- Couples a gear motor to the throwing disc of a fertiliser spreader; the axis is upright, the motor above.
- Datum: the gearbox's mounting face; sizes run down from it.
- The motor's 8 mm shaft ends at 20 mm. It has a 1 mm deep flat from 5 mm down.
- The plastic support under the gearbox reaches to 3 mm.
- The disc's hub is plastic and runs from 36 to 48 mm. Its bore is 10 mm with one flat, 4 mm from the axis.
- Once the guard below it is off, the disc comes off downward for cleaning, with one tool.
- 1,100 rpm; 0.2 N m running, 0.5 N m if a grain jams.
- Fertiliser dust all round. 300 a year.

The motor's shaft ends 16 mm above the disc's hub, so a stepped sleeve has to bridge the gap. I turn it from 6061, mill the flat and anodise it.

The upper part is 16 mm across, with an 8.05 mm bore that ends 1 mm beyond the motor shaft. An M4 set screw presses on the shaft's flat. The 4 mm wall gives it thread enough.

At 36 mm down, a shoulder meets the hub. Below it the seat is 9.9 mm across, with a flat 3.95 mm from the axis. The flat drives the disc: at 0.5 N m its edge pushes with about 170 N, spread along the hub.

The seat is 11.7 mm long in a 12 mm hub. Because it stops 0.3 mm short, a washer and one M4 screw in the shaft's end pull the disc against the shoulder and not against the shaft. With the guard off, that single screw also frees the disc for cleaning. The top end stays 4 mm below the motor's support.

CAD program (build123d, mm):

```python
"""Disc shaft. z points up, and z = 0 lies 6 mm below the gearbox's mounting face."""

import math
from build123d import *

DISC_Z = -42
DISC_HUB_H = 12
DISC_SEAT_D = 10
DISC_FLAT = 4
SET_SCREW_Z = -7
DISC_SHAFT_D, DISC_SHOULDER, DISC_SHAFT_END = 16, DISC_Z + DISC_HUB_H, DISC_Z + 0.3
DISC_TAP = 11
DISC_SOCKET_Z = -15
DISC_SHAFT_OUTSIDE = [(DISC_SEAT_D / 2 - 0.55, DISC_SHAFT_END), (DISC_SEAT_D / 2 - 0.05, DISC_SHAFT_END + 0.5), (DISC_SEAT_D / 2 - 0.05, DISC_SHOULDER), (DISC_SHAFT_D / 2, DISC_SHOULDER), (DISC_SHAFT_D / 2, -1)]
UP, DOWN = (0, 0, 1), (0, 0, -1)
ON_FLOOR = (Align.CENTER, Align.CENTER, Align.MIN)
CUT = Mode.SUBTRACT


def outline(*corners):
    """A face through corners (x, y), or (x, y, radius) where one is rounded."""
    runs = []
    for before, corner, after in zip(corners[-1:] + corners[:-1], corners, corners[1:] + corners[:1]):
        at = Vector(*corner[:2])
        if len(corner) == 2:
            runs.append([at])
            continue
        back, on = (Vector(*before[:2]) - at).normalized(), (Vector(*after[:2]) - at).normalized()
        half, r = math.acos(back.dot(on)) / 2, corner[2]
        runs.append([at + back * (r / math.tan(half)), at + (back + on).normalized() * (r / math.sin(half) - r), at + on * (r / math.tan(half))])
    return closed(runs)


def closed(runs):
    """Points and three-point arcs, joined by lines into a face that looks up."""
    edges = []
    for run, following in zip(runs, runs[1:] + runs[:1]):
        edges += [Edge.make_three_point_arc(*run)] if len(run) == 3 else []
        edges += [Edge.make_line(run[-1], following[0])] if (run[-1] - following[0]).length > 1e-6 else []
    face = Face(Wire(edges))
    return face if face.normal_at().Z > 0 else -face


def half_section(*corners):
    """An outline in (radius, z), to be revolved."""
    return Plane.XZ * outline(*corners)


def rod(d, start, way, length, mode=Mode.ADD):
    """A round boss or bore on the part being built."""
    with Locations(Plane(start, z_dir=way)):
        Cylinder(d / 2, length, align=ON_FLOOR, mode=mode)


with BuildPart() as shaft:
    revolve(half_section((0, DISC_SHAFT_END), *DISC_SHAFT_OUTSIDE, (0, -1)))
    with Locations((0, DISC_FLAT + 1.95, DISC_Z)):
        Box(DISC_SEAT_D, 4, DISC_HUB_H, align=ON_FLOOR, mode=CUT)
    rod(8.05, (0, 0, 0), DOWN, -DISC_SOCKET_Z, CUT)
    rod(4, (0, 0, DISC_SHAFT_END), UP, DISC_TAP, CUT)
    rod(3.3, (0, 0, DISC_SHAFT_END), UP, DISC_TAP + 2, CUT)
    rod(4, (0, 0, SET_SCREW_Z), (0, 1, 0), DISC_SHAFT_D, CUT)

result = shaft.part
```
